- Swings a connector's hinged cover shut, whichever way the connector lies.
- Datum: the hinge axis, at the middle of the arm's width, with the cover shut and on top.
- On the axis sits a spacer 6 mm across and 8 mm long, centred.
- The arm has a centred slot 10 mm wide, which ends 4.5 mm outboard of the axis. From there a slit 1.6 mm wide, its middle 4.2 mm to one side, runs to the arm's back, 7.7 mm from the axis.
- Two faces take the spring's push, both 4.15 mm above the axis and facing down: the slit's roof, and a fixed ledge of the housing 8 to 17 mm inboard.
- The arm opens 105°, and its outboard side goes down.
- The cover's weight resists closing with up to 20 N mm (estimate).
- Used outdoors and hosed down, outside any seal.
- Yearly need: 25,000.

A torsion coil round the spacer fits the slot and needs no fixing. It is nine turns of 0.9 mm stainless spring wire, 7.4 mm in mean diameter. Its outside is then 4.15 mm from the axis, so two straight legs leave the coil level with both faces. One runs 11 mm inboard under the ledge, the other 7 mm outboard into the slit.

The rate is 185,000 x 0.9⁴ / (64 x 7.4 x 9) = 28 N mm per radian. Wound 75° short of its fitted position, it gives 37 N mm against the 20 needed.

Fully open, the spring is wound 180° and carries 90 N mm: 32 x 90 / (π x 0.9³) = about 1,250 MPa. That is high, but hard spring wire takes it.

Opening adds 0.29 of a turn, for which the 0.95 mm pitch leaves room. The bore shrinks from 6.5 to about 6.3 mm, still free of the spacer.

The model, in build123d:

```python
"""Arm spring, drawn as fitted with the cover shut. Free, its coil is 75 degrees shorter: about 8.8 turns.

Wound about Z, the hinge axis, from the leg under the arm to the leg under the housing's ledge. X is up, Y inboard.
"""

from build123d import *

WIRE_D = 0.9
COIL_R = 3.7
COILS = 9
COIL_PITCH = 0.95
FIXED_LEG = 11
ARM_LEG = 7

with BuildPart() as spring:
    with BuildLine():
        coil = Helix(COIL_PITCH, COILS * COIL_PITCH, COIL_R, center=(0, 0, -COILS * COIL_PITCH / 2))
        leg = TangentArc(coil @ 0, coil @ 0 - (0, ARM_LEG, 0), tangent=-(coil % 0))
        TangentArc(coil @ 1, coil @ 1 + (0, FIXED_LEG, 0), tangent=coil % 1)
    with BuildSketch(Plane(leg @ 1, z_dir=leg % 1)):
        Circle(WIRE_D / 2)
    sweep()

result = spring.part
```
